Under the nose of a small indoor quadcopter, a white lamp shines straight down. This part has to catch that light and show it, softened, to the front.

- Datum: craft centre, floor at z = 0, nose toward -x.
- The lamp is on the underside of a circuit board at x = -14, y = 0, z = 23.
- The part mounts on a cross wall 0.9 thick, front face at x = -12.9, 18.2 wide, from z = 13.6 to 17.9. On top of the wall stand two shoulders, 1.3 high, with a gap of 7.0 between them, centred.
- A battery lies directly behind the wall, from z = 10.4 to 17.4, or to 17.9 when it has swollen, and must not be touched.
- A roof over the battery, from z = 17.9 to 18.65, begins at x = -10.4. Two round ducts stand with their lower edges at z = 17.9, centred on x = -23, y = ±23, with walls from radius 16.4 to 17.15.
- It goes on from the front, once, without tools or glue.
- In a hit on a flat wall other parts touch first, so it carries only its own inertia.
- Needed: 100,000 a year.

Light enters from above and leaves forward, so the part is a shallow trough, open at the top and the back: 17.6 mm wide, 7.8 mm high and 3.3 mm deep, with 1 mm walls. It is milky, light-diffusing PC, injection moulded in a polished mould. PC also suits the latches, which must bend. A grid of ribs 0.25 mm high on the face breaks up what comes through.

In clear PC the part would not do its main job. The lamp is only 1.2 mm behind the face's inner side and 5 to 12 mm above it, so its light falls on the face at 77° to 84° below the horizontal. Flat clear walls and square ribs would let it out just as steeply, and hardly any would go forward. Milky PC scatters the light within the wall and sends it out mostly square to the face, so it glows to the front wherever the light strikes it.

Two arms from the top of the face pass through the gap in the wall, and their 0.35 mm barbs catch behind it. They end 0.35 mm short of the roof, and leave about 5.1 mm between them for the lamp's light. Over the wall their undersides are at z = 17.9, as the part rests on it there. At that height a swollen battery would touch them, which it must not, so from the wall's rear face to their ends the undersides are raised by 0.2 mm, to z = 18.1. There they run 0.7 mm above the battery's top, and 0.2 mm above it when it has swollen. The step this leaves in the undersides can catch on the wall's front edge 0.9 mm before the part is home, so the part must be held up against the ducts' lower edges, 0.1 mm above its place, while it is pushed on.

The arms are short, and bend 0.30 mm over about 3.4 mm, so they are only 0.9 mm thick, and 0.94 mm at the root. They strain 1.5 × 0.94 × 0.30 / 3.4² = 3.7 %, and PC is allowed about 4 % in a latch that is bent once. Arms 0.25 mm thicker would strain 1.5 × 1.19 × 0.30 / 3.4² = 4.6 %, which is too high. The sum leaves out the twist where each arm stands on the face's 1 mm top edge, so the latch must still be tested. Each barb begins at the height of the raised underside, so the mould's post under it can lean and no slide is needed. The hollow's floor and sides open toward the back by 1°, which is 0.04 mm over their 2.3 mm, so that the part leaves its core unscratched. The arms' upper and lower faces close toward the arms' ends by 1°, which is 0.10 mm over the upper faces' 5.45 mm and 0.08 mm over the lower faces' 4.45 mm.

CAD program (FreeCAD, mm):

```python
"""Nose lens."""

import FreeCAD as App
import Part
from FreeCAD import Vector

INNER_R = 0.3
DUCT_Z = 17.9
END_STOP_T, LATCH_GAP = 0.9, 7
CELL_L = 24
CELL_FRONT = -CELL_L / 2
NOSE_LENS_X, NOSE_LENS_Z, NOSE_LENS_W, NOSE_LENS_H, NOSE_LENS_R, NOSE_LENS_EDGE, NOSE_LENS_WALL = -16.2, 10, 17.6, 7.8, 2.4, 1.3, 1
GRID_H, GRID_W, GRID_PITCH, GRID_COUNT, GRID_ROW_PITCH, GRID_ROWS = 0.25, 0.4, 1.4, 10, 2, 3
NOSE_LENS_L = CELL_FRONT - END_STOP_T - NOSE_LENS_X
LATCH_T, LATCH_H, LATCH_BARB, LATCH_NOSE, LATCH_PLAY = 0.9, 1.3, 0.35, 1.2, 0.05
LATCH_CATCH = NOSE_LENS_L + END_STOP_T + LATCH_PLAY
LATCH_RAISE = 0.2  # behind the wall, clear of a swollen battery; it also lets the mould's post under the barb lean
LEAN = 0.0175  # the tangent of 1 degree of draft


def prism(points, direction):
    """A closed outline of 3D points, extruded along a vector."""
    return Part.Face(Part.makePolygon(points + points[:1])).extrude(direction)


def plate(outline, y0, y1):
    """An (x, z) outline, extruded from y0 to y1."""
    return prism([Vector(x, y0, z) for x, z in outline], Vector(0, y1 - y0, 0))


def rounded_rectangle(width, height, radius, y, z):
    """A wire at height z, centred on x = 0 and the given y."""
    dx, dy = width / 2 - radius, height / 2 - radius
    centres = [Vector(dx, y + dy, z), Vector(-dx, y + dy, z), Vector(-dx, y - dy, z), Vector(dx, y - dy, z)]
    arcs = [Part.makeCircle(radius, c, Vector(0, 0, 1), 90 * i, 90 * (i + 1)) for i, c in enumerate(centres)]
    edges = []
    for arc, following in zip(arcs, arcs[1:] + arcs[:1]):
        edges += [arc, Part.makeLine(arc.Vertexes[-1].Point, following.Vertexes[0].Point)]
    return Part.Wire(edges)


def fillet_at(solid, z, radius):
    """Round the edges that lie at height z."""
    return solid.makeFillet(radius, [e for e in solid.Edges if abs(e.CenterOfMass.z - z) < 1e-4])


def nose_lens_room():
    """The lens's hollow, open at the top for the headlamp and at the back for the mould's core."""
    draft = LEAN * (NOSE_LENS_L - NOSE_LENS_WALL)
    width, height, radius = NOSE_LENS_W - 2 * NOSE_LENS_WALL, 2 * NOSE_LENS_H, NOSE_LENS_R - NOSE_LENS_WALL
    y = NOSE_LENS_WALL + NOSE_LENS_H
    room = Part.makeLoft([
        rounded_rectangle(width, height, radius, y, NOSE_LENS_WALL),
        rounded_rectangle(width + 2 * draft, height + 2 * draft, radius, y, NOSE_LENS_L),
    ], True, True)
    return fillet_at(room, NOSE_LENS_WALL, INNER_R)


def nose_latch():
    """An arm from the top of the lens's face, through the gap on top of the cross wall, with a barb behind it."""
    outer, catch, low = LATCH_GAP / 2 - LATCH_PLAY, LATCH_CATCH, DUCT_Z - NOSE_LENS_Z
    inner, end = outer - LATCH_T, catch + LATCH_NOSE
    top, wall_rear = low + LATCH_H, NOSE_LENS_L + END_STOP_T
    arm = plate([(inner - 0.05, 0), (outer, 0), (outer, catch), (outer + LATCH_BARB, catch), (outer + LATCH_BARB, catch + 0.15), (outer - 0.1, end), (inner + 0.02, end)], NOSE_LENS_H - 1, top + 1)
    # Seen from the side: drafted toward its end, resting on the wall's front edge, and raised behind the wall
    side = [(NOSE_LENS_H, 0), (top, 0), (top - LEAN * end, end), (low + LATCH_RAISE + LEAN * (end - wall_rear), end), (low + LATCH_RAISE, wall_rear),
            (low + LEAN * END_STOP_T, wall_rear), (low - LEAN * (NOSE_LENS_L - NOSE_LENS_WALL), NOSE_LENS_WALL), (NOSE_LENS_H, NOSE_LENS_WALL)]
    return arm.common(prism([Vector(0, y, z) for y, z in side], Vector(LATCH_GAP, 0, 0)))


def make_nose_lens():
    """The headlamp's lens, of milky PC, which lies against the front of the cross wall.
    The origin is at the middle of the face's lower edge, at x = -16.2, y = 0, z = 10 in the craft; here z runs to the rear, y up and x along the craft's y."""
    lens = Part.makeLoft([
        rounded_rectangle(NOSE_LENS_W, 2 * NOSE_LENS_H, NOSE_LENS_R, NOSE_LENS_H, 0),
        rounded_rectangle(NOSE_LENS_W + 0.1, 2 * NOSE_LENS_H + 0.1, NOSE_LENS_R, NOSE_LENS_H, NOSE_LENS_L),
    ], True, True)
    lens = fillet_at(lens, 0, NOSE_LENS_EDGE)
    lens = lens.common(Part.makeBox(2 * NOSE_LENS_W, NOSE_LENS_H + 1, NOSE_LENS_L + 2, Vector(-NOSE_LENS_W, -1, -1)))
    lens = lens.cut(nose_lens_room())
    latch = nose_latch()
    lens = lens.multiFuse([latch, latch.mirror(Vector(0, 0, 0), Vector(1, 0, 0))]).removeSplitter()

    middle = (NOSE_LENS_EDGE + NOSE_LENS_H) / 2
    bar_l, row_l = NOSE_LENS_H - NOSE_LENS_EDGE - GRID_W, GRID_PITCH * GRID_COUNT
    bars = []
    for i in range(GRID_COUNT):
        x = (i - (GRID_COUNT - 1) / 2) * GRID_PITCH
        bars.append(Part.makeBox(GRID_W, bar_l, GRID_H, Vector(x - GRID_W / 2, middle - bar_l / 2, -GRID_H)))
    for i in range(GRID_ROWS):
        y = middle + (i - (GRID_ROWS - 1) / 2) * GRID_ROW_PITCH
        bars.append(Part.makeBox(row_l, GRID_W, GRID_H, Vector(-row_l / 2, y - GRID_W / 2, -GRID_H)))
    grid = bars[0].multiFuse(bars[1:]).removeSplitter()
    return lens.fuse(grid).removeSplitter()


result = make_nose_lens()
Part.show(result)
```
